A band of light runs round the base of our delivery robot, and we need the translucent cover for it. The whole band takes 2,000 sets a year, in as many pieces as you like.

Datum: robot axis at floor level, mm. The cover stands on a level shelf at z = 222 whose outer edge has a radius of 241.5. The shelf is ABS, and the cover is glued to it. Inside, a wall of 228 radius carries an LED strip 1.6 thick, from z = 225 to 235. The shells above begin at z = 240 with a radius of 239, and the cover must stay 1.5 below them, because the base shifts under them in a bump. It should lead the eye smoothly from shelf to shell, hide the strip from above, and survive suitcases and shoes.

Suitcases decide for polycarbonate, in an opal grade that spreads the light of single LEDs. It is injection moulded.

I divide the band into four equal quarters. One small cavity then makes them all, 8,000 a year, where a full ring would need a tool for a part 483 mm across. Each quarter spans 89.9 degrees, which leaves about 0.4 mm at every joint for fitting and for warmth.

The section is an angle. Its outer wall, 2.5 mm thick at the foot, leans from a radius of 241.5 mm at the shelf to 239 mm at z = 238.5, so it meets the line of the shell. From its top a 2 mm roof runs in to a radius of 228.2 mm, just short of the strip's wall, and hides the LEDs from above. The wall stands 7 mm or more in front of the LEDs, which gives the light room to spread.

The inner corner between wall and roof has a radius of 1 mm, half the roof's thickness. Polycarbonate cracks from sharp corners when it is struck, and a plain corner here would be the first place to split under a shoe or a suitcase.

The part in build123d (millimetres):

```python
"""Ring diffuser. A quarter of the light ring."""

from build123d import *

THIN = 2.5  # outer wall
BUMP_GAP = 1.5
COLLAR_Z, COLLAR_R = 222, 241.5  # lower edge of the light ring
RING_Z, RING_R = 240, 239  # lower edge of the shells
RING_TOP = RING_Z - BUMP_GAP  # upper edge of the light ring
LED_R = 228  # wall that the LED strip is stuck to
CORNER_R = 1  # inner corner between wall and roof, as polycarbonate cracks from sharp ones
DIFFUSER = [(COLLAR_R - THIN, COLLAR_Z), (COLLAR_R, COLLAR_Z), (RING_R, RING_TOP), (LED_R + 0.2, RING_TOP), (LED_R + 0.2, RING_TOP - 2), (RING_R - THIN + 0.3, RING_TOP - 2)]

with BuildPart() as diffuser:
    with BuildSketch(Plane.XZ.rotated((0, 0, -44.95))):
        Polygon(*DIFFUSER, align=None)
        fillet(vertices().sort_by(Axis.X)[2], CORNER_R)  # after the roof's two inner ends
    revolve(axis=Axis.Z, revolution_arc=89.9)

result = diffuser.part
```
